This pulley takes the belt drive of a robot's forearm roll to its reducer, turning 1.6 times slower than the 20-tooth motor pulley 44 mm away, at up to 3,300 rpm and with 1.9 N m at the motor in peaks. It sits on a 35 mm shaft with a 6 mm key, whose 29 mm bore must stay open for cables, and carries an HTD 5M belt, 9 mm wide; from the belt's middle, a housing wall stands 9.5 mm to one side and the shaft ends 8.5 mm to the other. The motor pulley has a flange on the side away from the wall, the pulley is fitted before the reducer goes in through a 74 mm bore, and 600 are made a year.

The ratio gives 20 × 1.6 = 32 teeth. Their grooves reach down to 22.7 mm radius, which leaves 5.2 mm of metal over the shaft and 2.5 mm over the keyway. The torque is only 1.9 × 1.6 = 3 N m, so 6061 aluminium is strong enough and keeps the inertia low. The blank is turned and the grooves are milled. The grooves' edges at the rim are rounded to 0.4 mm, because the belt's teeth have filleted roots, and sharp edges would cut into them.

One flange is enough, on the wall side, because the motor pulley guides the belt's other edge. It is 1.5 mm thick and stands 0.3 mm above the belt's back. At 53.8 mm across it passes the 74 mm bore. The toothed width is 10.5 mm for the 9 mm belt. A 1 mm boss brings the pulley to 1.75 mm from the wall.

An end screw would block the cables. An M3 set screw opposite the key holds the pulley instead, and ends just under a groove's floor, clear of the belt.

CAD program (build123d, mm):

```python
"""J4 reducer pulley. z = 0 is the end of the boss, toward the housing wall; the belt's middle is at z = 7.75."""

import math
from typing import NamedTuple
from build123d import *

PITCH = {3: 0.5, 4: 0.7, 5: 0.8, 6: 1, 8: 1.25, 10: 1.5, 16: 2}
DRILL_POINT = 140
LEAD_IN = 0.5
EDGE_LEAD = (LEAD_IN, 45)


def up(z, x=0, y=0):
    return Plane((x, y, z), (1, 0, 0), (0, 0, 1))


def down(z, x=0, y=0):
    return Plane((x, y, z), (1, 0, 0), (0, 0, -1))


def front(x, y=0, z=0):
    return Plane((x, y, z), (0, 1, 0), (-1, 0, 0))


def moved(plane, u, v, height=0):
    return Plane(plane.from_local_coords((u, v, height)), plane.x_dir, plane.z_dir)


def slope(degrees):
    return math.tan(math.radians(degrees))


def polar(radius, degrees):
    return radius * math.cos(math.radians(degrees)), radius * math.sin(math.radians(degrees))


def corners(width, height, u=0, v=0):
    return [(u + a * width / 2, v + b * height / 2) for a, b in ((1, 1), (-1, 1), (-1, -1), (1, -1))]


def facing_up(wire):
    face = Face(wire)
    return face if face.normal_at().Z > 0 else -face


def rounded(points):
    """A polygon through (u, v) or (u, v, corner radius)."""
    turning = sum(a[0] * b[1] - a[1] * b[0] for a, b in zip(points, points[1:] + points[:1]))
    points = points if turning > 0 else points[::-1]
    face = Face(Wire.make_polygon([(p[0], p[1], 0) for p in points]))
    for u, v, radius in (p for p in points if len(p) == 3 and p[2]):
        face = face.fillet_2d(radius, [face.vertices().sort_by_distance((u, v, 0))[0]])
    return face


def oblong(width, height, radius=0, u=0, v=0):
    return rounded([(*p, radius) for p in corners(width, height, u, v)])


def slot(length, width, u=0, v=0):
    return lapped([(u + side * (length - width) / 2, v, width / 2) for side in (-1, 1)])


def lapped(circles, inset=0):
    """The outline of a band laid anticlockwise round circles (u, v, radius); a negative radius hollows it."""
    circles = [(Vector(u, v), radius - inset) for u, v, radius in circles]
    spans = list(zip(circles, circles[1:] + circles[:1]))
    normals = [math.degrees(math.atan2((b - a).Y, (b - a).X) - math.acos((ra - rb) / (b - a).length)) for (a, ra), (b, rb) in spans]
    edges = []
    for k, ((a, ra), (b, rb)) in enumerate(spans):
        start, end = normals[k - 1], normals[k]
        sweep = (end - start) % 360 if ra > 0 else -((start - end) % 360)
        edges.append(Edge.make_three_point_arc(*(a + Vector(polar(ra, start + sweep * f)) for f in (0, 0.5, 1))))
        edges.append(Edge.make_line(a + Vector(polar(ra, end)), b + Vector(polar(rb, end))))
    return facing_up(Wire(edges))


def pad(plane, outline, height, draft=0, mode=Mode.ADD):
    """Extrudes an outline from a plane."""
    solid = Solid.extrude_taper(outline, (0, 0, height), draft) if draft else Solid.extrude(outline, (0, 0, height))
    add(plane * solid, mode=mode)


def turn(plane, profile, mode=Mode.ADD):
    """Revolves corners (radius, height) about a plane's normal."""
    revolve(plane * (Plane.XZ * rounded(profile)), Axis(plane.origin, plane.z_dir), mode=mode)


class Holes(NamedTuple):
    """Holes from a plane into the metal. kind: drill, ream, tap, or flat for spot faces and counterbores."""

    plane: Plane
    spots: list
    d: float
    depth: float
    kind: str = "drill"
    through: bool = False
    above: float = 0  # metal that may stand over the plane
    fine: float = 0  # pitch of a fine thread
    point: int = DRILL_POINT

    @property
    def pitch(self):
        return self.fine or PITCH[self.d]

    @property
    def drill(self):
        return round(self.d - {"tap": self.kind == "tap" and self.pitch, "ream": 0.2}.get(self.kind, 0), 2)

    @property
    def drill_depth(self):
        return self.depth + (0 if self.through else {"tap": self.kind == "tap" and 2.5 * self.pitch, "ream": 1}.get(self.kind, 0))


class Seat(NamedTuple):
    """A round seat with a flat floor, from a plane into the metal. cored: the hole that the casting has there."""

    plane: Plane
    d: float
    depth: float
    cored: float
    fit: bool = True
    lead: tuple = EDGE_LEAD


def drill(*tables):
    for holes in tables:
        radius, core, depth, bottom = holes.d / 2, holes.drill / 2, holes.depth, holes.drill_depth
        profile = [(0, holes.above), (radius, holes.above), (radius, -depth)]
        if holes.through or holes.kind == "flat":
            profile += [(0, -depth)]
        else:
            profile += [(core, -depth), (core, -bottom)] * (bottom > depth) + [(0, -bottom - core / slope(holes.point / 2))]
        hole = Solid.revolve(Plane.XZ * rounded(profile), 360, Axis.Z)
        add([moved(holes.plane, *spot) * hole for spot in holes.spots], mode=Mode.SUBTRACT)


def bore(*seats):
    for seat in seats:
        radius = seat.d / 2
        mouth = [(radius + seat.lead[0], 0), (radius, -seat.lead[0] / slope(seat.lead[1]))] if seat.fit else [(radius, 0)]
        turn(seat.plane, [(0, 0), *mouth, (radius, -seat.depth), (0, -seat.depth)], Mode.SUBTRACT)


WAVE_25 = dict(flange=110, thick=17, spigot=74, output=85, face=32, shaft=35, bore=29, tail=-32, key=6)
BELT_PITCH = 5
PITCH_LINE = 0.57
GROOVE = (3.2, 2.2)
GROOVE_EDGE = 0.4  # rounding at the rim, for the filleted roots of the belt's teeth
PULLEY_TEETH_WIDTH, PULLEY_FLANGE, PULLEY_BOSS = 10.5, 1.5, 1
J4_TEETH = (20, 32)
PULLEY_SCREW = (3, 5)


def key_height(width):
    return 0.4 * width


def keyway_depth(bore_d, width):
    return bore_d / 2 + key_height(width) + 0.3


def keyway(bore_d, width):
    """On the +x side of a bore, and 0.3 deeper than the key stands out of the shaft."""
    depth = keyway_depth(bore_d, width)
    return oblong(depth, width, 0, depth / 2)


class Pulley(NamedTuple):
    """HTD 5M, with a boss and a flange at z = 0. The two pulleys of a belt have their flanges on opposite sides."""

    teeth: int
    bore: int
    key: int

    @property
    def radius(self):
        return self.teeth * BELT_PITCH / 2 / math.pi - PITCH_LINE

    @property
    def profile(self):
        boss, rim, teeth = (self.bore + self.key) / 2 + 1, self.radius + 2, PULLEY_BOSS + PULLEY_FLANGE
        return [(0, 0), (boss, 0), (boss, PULLEY_BOSS), (rim, PULLEY_BOSS), (rim, teeth), (self.radius, teeth), (self.radius, PULLEY_LENGTH), (0, PULLEY_LENGTH)]

    def screw_hole(self):
        return Holes(front(-self.radius, 0, PULLEY_BELT), [(0, 0)], PULLEY_SCREW[0], self.radius - self.bore / 2 + 2, "tap", True)


PULLEY_LENGTH = PULLEY_BOSS + PULLEY_FLANGE + PULLEY_TEETH_WIDTH
PULLEY_BELT = PULLEY_LENGTH - PULLEY_TEETH_WIDTH / 2
J4_DRIVEN = Pulley(J4_TEETH[1], WAVE_25["shaft"], WAVE_25["key"])
pulley = J4_DRIVEN

width, depth = GROOVE
with BuildPart() as part:
    turn(up(0), pulley.profile)
    groove = Solid.extrude(slot(2 * depth + width, width, pulley.radius + width / 2), (0, 0, PULLEY_TEETH_WIDTH))
    with Locations((0, 0, PULLEY_BOSS + PULLEY_FLANGE)), PolarLocations(0, pulley.teeth):
        add(groove, mode=Mode.SUBTRACT)
    at_rim = lambda edge: abs(math.hypot(edge.center().X, edge.center().Y) - pulley.radius) < 0.01
    fillet([edge for edge in part.edges().filter_by(Axis.Z) if at_rim(edge)], GROOVE_EDGE)
    bore(Seat(down(0), pulley.bore, PULLEY_LENGTH, 0))
    bore(Seat(up(PULLEY_LENGTH), pulley.bore, 1, 0))
    pad(up(0), keyway(pulley.bore, pulley.key), PULLEY_LENGTH, mode=Mode.SUBTRACT)
    drill(pulley.screw_hole())

result = part.part
```
